Two side members carry a surgeon's armrest forward from a cross plate. Measure forward from the lifting column's axis, which is also where the member ends at the rear.

- The cross plate lies beneath, with its front edge at 50 mm. Joined permanently.
- A front cross tube, 30 mm wide, meets the member's inner side at 1,005 mm.
- A plastic shell covers it. The shell's roof is 50 mm above the plate and rests on the member. Inside width: 69 mm, shared with thin cables.
- M6 screws pass up through the member at 80 and 680 mm, and hold a handrail on top of the shell.
- Load: 500 N down at up to 1,108 mm. In the worst case one side takes it all.
- 40 a year.

This is a cantilever about a metre long, with its height fixed at 50 mm by plate and shell. Standard 50 × 30 × 3 mm steel tube, set on edge, uses that height and leaves room for cables beside it. It is sawn to 1,025 mm, just past the front cross tube, and welded.

The weakest place is the rear screw hole, not the weld. With 6.6 mm holes through top and bottom the section modulus, rounded corners included, falls to 4,380 mm³, so one tube alone sees 500 × 1,028 / 4,380 = 117 MPa. S235 yields at 235 MPa.

With the load shared, the tube's own bending lowers the pad's front by about 3.6 mm. Aluminium of the same section would triple that.

CAD program (OpenSCAD, mm):

```openscad
// Rest side tube. It lies along y with its underside on z = 0; the lifting column's axis is at y = 1160, and forward is toward -y.

$fn = 96;
eps = 0.01;

REST_FRONT = 60;
REST_BACK = 1190;
RAIL_BOLTS = [480, 1080];

REST_TUBE_W = 30;
REST_TUBE_H = 50;
REST_TUBE_Y = [REST_FRONT + 75, REST_BACK - 30];
REST_TUBE_WALL = 3;

module rect(x0, x1, y0, y1, radius = 0) {
    offset(r = radius)
        offset(delta = -radius)
            translate([x0, y0])
                square([x1 - x0, y1 - y0]);
}

// Plain holes; one at a thread's major diameter is tapped.
module holes(d, low, high, at = [[0, 0]]) {
    for (p = at)
        translate([p[0], p[1], low - eps])
            cylinder(d = d, h = high - low + 2 * eps);
}

module rest_tube(low, high) {
    translate([0, high, 0])
        rotate([90, 0, 0])
            linear_extrude(height = high - low)
                difference() {
                    rect(-REST_TUBE_W / 2, REST_TUBE_W / 2, 0, REST_TUBE_H, 5);
                    rect(REST_TUBE_WALL - REST_TUBE_W / 2, REST_TUBE_W / 2 - REST_TUBE_WALL,
                         REST_TUBE_WALL, REST_TUBE_H - REST_TUBE_WALL, 2);
                }
}

difference() {
    rest_tube(REST_TUBE_Y[0], REST_TUBE_Y[1]);
    holes(6.6, 0, REST_TUBE_H, [for (y = RAIL_BOLTS) [0, y]]);
}
```
